We need the driven ring of a tracker's tilt axis: the load bolts to its face and a worm turns it. Measure from that face. The bracket has six M10 screws on a 100 mm circle. The ring runs on two 32010 bearings (50 x 80 x 20, cups 15.5 wide), back to back on a fixed spindle, with cone back faces at 12 and 83 mm. The worm has one start, right hand, and lies 80 mm from the axis, in the plane at 50 mm; the ratio is 31:1, module 4, wheel helix 6°. A lip seal, 125 mm inside, sits round the ring from 15 to 23 mm; its lip runs at 19.4 mm. Another, 80 mm outside and 8 wide, sits in its front bore. Housing room: 137 mm across to 68 mm, then 114 mm to 80 mm. Torque is 558 N m in work and 5,800 N m held in a storm. Save weight where you can. 1,000 a year.

Face, teeth and both cup seats are one piece, so no joint stands between the load face and the teeth. It is turned from a C45 slug, tapped, hobbed and zinc plated. The storm puts 5,800 / 0.0623 = 93 kN on the teeth, so they are induction hardened to 50 HRC.

The teeth are 23.5 mm wide and 131.5 mm across the tips, which clears the room by 2.8 mm all round. Between the 125 mm seal land and the teeth the ring narrows to a 112 mm waist, so the hob runs out without touching the land.

The cups seat against shoulders at 32 and 63 mm, and their bores are ground. Between the shoulders the ring is hollowed to 92 mm, which saves 0.4 kg and leaves at least 10 mm of wall. The M10 threads are 20 mm deep and blind, so grease stays in. The screws alone would miss the storm torque: six M10 screws, even of grade 10.9 with 43 kN each, grip 6 x 43 x 0.15 x 0.05 = 1.9 kN m of the 5.8 kN m, and beyond that the bracket slips. So the face has three reamed holes for hardened 12 mm dowels, 15 mm deep, on the 100 mm circle midway between screws. Each dowel takes at most 5,800 / (3 x 0.05) = 39 kN, or 342 MPa in shear.

The bracket's designer is asked for three 12 H7 holes to match, 15 mm deep, with 12 x 28 dowels pressed in so that they stand 14 mm proud. In the ring the holes are 12.1 mm and the dowels slide, since only 4 mm of wall parts them from the front bore; the play also lets all three dowels settle and bear alike.

The model, in build123d:

```python
"""Output flange."""

import math
from build123d import *

FLANGE_FACES = (-45, -50)  # from the worm's plane; the second is this ring's load face
CUP_PRESS = 0.04  # P7 round the cups; it comes off the diameter of their bores
LEAD_IN = 0.5
PITCH = {2.5: 0.45, 3: 0.5, 4: 0.7, 5: 0.8, 6: 1, 8: 1.25, 10: 1.5}
DRILL_POINT = 140
MODULE, TEETH, HELIX, PRESSURE_ANGLE = 4, 31, 6, 20
TEETH_FRONT, TEETH_BACK = -8.5, 15
PITCH_R = MODULE * TEETH / 2 / math.cos(math.radians(HELIX))
TIP_R = PITCH_R + 0.85 * MODULE
ROOT_R = PITCH_R - 1.25 * MODULE
WHEEL_LEAD = 2 * math.pi * PITCH_R / math.tan(math.radians(HELIX))
MAIN_BEARING = (50, 80, 20, 20, 15.5, 22, 14)  # 32010, 88 kN static
SPINDLE_D, MAIN_CUP_D, MAIN_WIDTH = MAIN_BEARING[:3]
MAIN_BORE = MAIN_CUP_D - CUP_PRESS
OUTPUT_SEAL = (125, 140, 8)
FLANGE_D, BOLT_CIRCLE, BOLTS, BOLT_START, BOLT_DEPTH = OUTPUT_SEAL[0], 100, 6, 30, 20
DOWEL_HOLE, DOWELS, DOWEL_DEPTH = 12.1, 3, 15  # a slip fit for the bracket's 12 mm dowels, which carry the storm torque
WAIST = [(FLANGE_D / 2, -29), (59, -23), (56, -13), (56, TEETH_FRONT, -0.8)]  # from the worm's plane; it lets the hob run out clear of the seal land
FRONT_CONE, REAR_CONE = 12, 83  # back to back on either side of the teeth, their load centres 67 mm apart
SHOULDER_FRONT, SHOULDER_BACK = FRONT_CONE + MAIN_WIDTH, REAR_CONE - MAIN_WIDTH
SHOULDER_D, FLANGE_HUB_D, FLANGE_LENGTH = 72, 100, SHOULDER_BACK + MAIN_BEARING[4]
HOLLOW_D, HOLLOW_FILLET, SHOULDER_WIDTH, CUP_FILLET = 92, 1.5, 5, 0.6  # the ring is hollowed between its cups
UP = (Align.CENTER, Align.CENTER, Align.MIN)
DOWN = (Align.CENTER, Align.CENTER, Align.MAX)


def polar(radius, angle):
    return radius * math.cos(math.radians(angle)), radius * math.sin(math.radians(angle))


def circle_of(diameter, count, start=0):
    return [polar(diameter / 2, start + 360 * k / count) for k in range(count)]


def on_face(z, points, down=False):
    return Locations(*[Location((x, y, z), (180 if down else 0, 0, 0)) for x, y in points])


def section(*corners, plane=Plane.XZ):
    """An outline through corners; a third value is a chamfer or, if negative, a radius."""
    with BuildSketch(plane) as sketch:
        with BuildLine():
            Polyline(*[corner[:2] for corner in corners], close=True)
        make_face()
        for u, v, size in (corner for corner in corners if len(corner) == 3):
            vertex = sketch.vertices().sort_by_distance((u, v, 0))[0]
            chamfer(vertex, size) if size > 0 else fillet(vertex, -size)
    return sketch.sketch


def tap_drill(d):
    return round(d - PITCH[d] + 0.01, 1)


def drill_depth(d, thread):
    return thread + 2.5 * PITCH[d]


def point_of(d):
    return d / 2 / math.tan(math.radians(DRILL_POINT / 2))


def drilled(d, depth):
    """A blind hole with the drill's point, at the current locations."""
    Cylinder(d / 2, depth, align=DOWN, mode=Mode.SUBTRACT)
    with Locations((0, 0, -depth)):
        Cone(0, d / 2, point_of(d), align=DOWN, mode=Mode.SUBTRACT)


def tapped(d, thread):
    """A blind tapped hole with its chamfer, at the current locations."""
    CounterSinkHole(d / 2, d / 2 + LEAD_IN, thread, 90)
    drilled(tap_drill(d), drill_depth(d, thread))


BOLT_HOLES = circle_of(BOLT_CIRCLE, BOLTS, BOLT_START)
DOWEL_HOLES = circle_of(BOLT_CIRCLE, DOWELS)  # midway between screws


def tooth_half_angle(radius):
    """Half the angle that a wheel tooth spans at this radius."""
    transverse = math.atan(math.tan(math.radians(PRESSURE_ANGLE)) / math.cos(math.radians(HELIX)))
    local = math.acos(min(PITCH_R * math.cos(transverse) / radius, 1))
    return math.degrees(math.pi / 2 / TEETH + math.tan(transverse) - transverse - math.tan(local) + local)


def wheel_outline():
    """Involute teeth with rounded roots; one tooth lies on x."""
    radii = [ROOT_R + 2 + (TIP_R - ROOT_R - 2) * k / 4 for k in range(5)]
    side = [(ROOT_R, 170 / TEETH), (ROOT_R + 0.25, 141 / TEETH), (ROOT_R + 1, 123 / TEETH), *[(r, tooth_half_angle(r)) for r in radii]]
    with BuildSketch() as outline:
        with BuildLine():
            for centre in (360 * k / TEETH for k in range(TEETH)):
                rise = Spline(*[polar(r, centre - a) for r, a in side])
                fall = Spline(*[polar(r, centre + a) for r, a in side])
                ThreePointArc(rise @ 1, polar(TIP_R, centre), fall @ 1)
                Line(fall @ 0, polar(ROOT_R, centre + 360 / TEETH - side[0][1]))
        make_face()
    return outline.face()


def flange_section(middle, rim_r=TIP_R, stock=0):
    """middle: the worm's plane. stock: what is left in the cup seats for grinding; none here, so they are drawn finished."""
    cup_r, shoulder_r, hub_r = MAIN_BORE / 2 - stock, SHOULDER_D / 2, FLANGE_HUB_D / 2
    front, back = SHOULDER_FRONT + SHOULDER_WIDTH, SHOULDER_BACK - SHOULDER_WIDTH
    return section((cup_r, 0, LEAD_IN + stock), (FLANGE_D / 2, 0, 1), *[(r, middle + z, *edge) for r, z, *edge in WAIST], (rim_r, middle + TEETH_FRONT), (rim_r, middle + TEETH_BACK),
                   (hub_r, middle + TEETH_BACK, -1), (hub_r, FLANGE_LENGTH, 1), (cup_r, FLANGE_LENGTH, LEAD_IN + stock), (cup_r, SHOULDER_BACK, -CUP_FILLET), (shoulder_r, SHOULDER_BACK),
                   (shoulder_r, back), (HOLLOW_D / 2, back, -HOLLOW_FILLET), (HOLLOW_D / 2, front, -HOLLOW_FILLET), (shoulder_r, front), (shoulder_r, SHOULDER_FRONT),
                   (cup_r, SHOULDER_FRONT, -CUP_FILLET))


middle = -FLANGE_FACES[1]

width, body_r = TEETH_BACK - TEETH_FRONT, ROOT_R - 0.3
with BuildPart() as flange:
    teeth = Solid.extrude_linear_with_rotation(wheel_outline(), (0, 0, 0), (0, 0, width), 360 * width / WHEEL_LEAD)
    add(Location((0, 0, middle + TEETH_FRONT), 360 * TEETH_FRONT / WHEEL_LEAD) * teeth)
    Cylinder(WAIST[-1][0] - 1, FLANGE_LENGTH, align=UP, mode=Mode.SUBTRACT)
    revolve(flange_section(middle, body_r), Axis.Z)
    with on_face(0, BOLT_HOLES, down=True):
        tapped(10, BOLT_DEPTH)
    with on_face(0, DOWEL_HOLES, down=True):
        CounterSinkHole(DOWEL_HOLE / 2, DOWEL_HOLE / 2 + LEAD_IN, DOWEL_DEPTH, 90)
        drilled(DOWEL_HOLE - 0.3, DOWEL_DEPTH + 2)  # drilled deeper than it is reamed

result = flange.part
```
